This part joins two lengths of a take-apart post. The tubes are 25.4 mm outside, with mouths reamed to 22.6 mm for a depth of 58 mm. Take the plane where the tube ends meet as datum.

Above it, your part stays in the upper tube permanently. That tube has two 7 mm holes at its back, 9 and 31 mm up. Below it, the buyer plugs your part into the lower tube by hand. A bought V-spring button, 6.35 mm in diameter, sits inside your part and snaps out through the lower tube's 6.8 mm front hole, 28 mm below the datum. Its spring is made for a bore of about 20 mm.

The joint carries 17 N m of bending. Play may let the upper tube lean by 2 mm per metre at most. We need two per rack, so 20,000 a year, for indoor use. The tubes are powder coated after your part is welded in.

The lean limit decides the fits. I turn the lower end to 22.53 mm, which is 0.07 mm free, and make it 56 mm long. It can lean by 0.07 / 56, or 1.25 mm per metre. The upper end is 22.65 mm over 40 mm, a press fit 0.05 mm tight, so it adds no play. Plug welds through the tube's two holes then lock it.

The lower end and the reamed mouth that takes it must be masked for the powder coating. A coat of about 0.06 mm on the lower end alone would add 0.12 mm to its diameter, and only 0.07 mm is free. A film of oil protects the bare steel indoors.

Both diameters are turned in one chucking from S235 steel tube, which keeps them in line. The bore is 19.8 mm for the button's spring. That leaves a wall of about 1.4 mm, and 17 N m gives 37 MPa at the joint plane.

A 6.8 mm hole for the button lies 28 mm below the plane. Both ends have a 0.6 mm chamfer, one to start the press and one to help the buyer find the mouth.

The part in CadQuery (millimetres):

```python
"""Spigot. Its lower end is at z = 0, the plane where the tube ends meet is at z = 56, and the front is -y."""

import cadquery as cq

SEAT_D = 22.6
SPIGOT_OUT, SPIGOT_IN, SPIGOT_BORE, SPIGOT_LEAD = 56, 40, 19.8, 0.6
SPIGOT_SLIP, SPIGOT_PRESS = SEAT_D - 0.07, SEAT_D + 0.05  # in the pole below and in its own
BUTTON_HOLE = 6.8
BUTTON_DROP = 28

spigot = (
    cq.Workplane("XY")
    .circle(SPIGOT_SLIP / 2)
    .extrude(SPIGOT_OUT)
    .faces(">Z")
    .workplane()
    .circle(SPIGOT_PRESS / 2)
    .extrude(SPIGOT_IN)
    .faces("<Z or >Z")
    .edges()
    .chamfer(SPIGOT_LEAD)
    .faces(">Z")
    .workplane()
    .hole(SPIGOT_BORE)
)

# through one wall, toward -y
button_hole = (
    cq.Workplane("XZ", origin=(0, 0, SPIGOT_OUT - BUTTON_DROP))
    .circle(BUTTON_HOLE / 2)
    .extrude(SPIGOT_SLIP)
)

result = spigot.cut(button_hole)
```
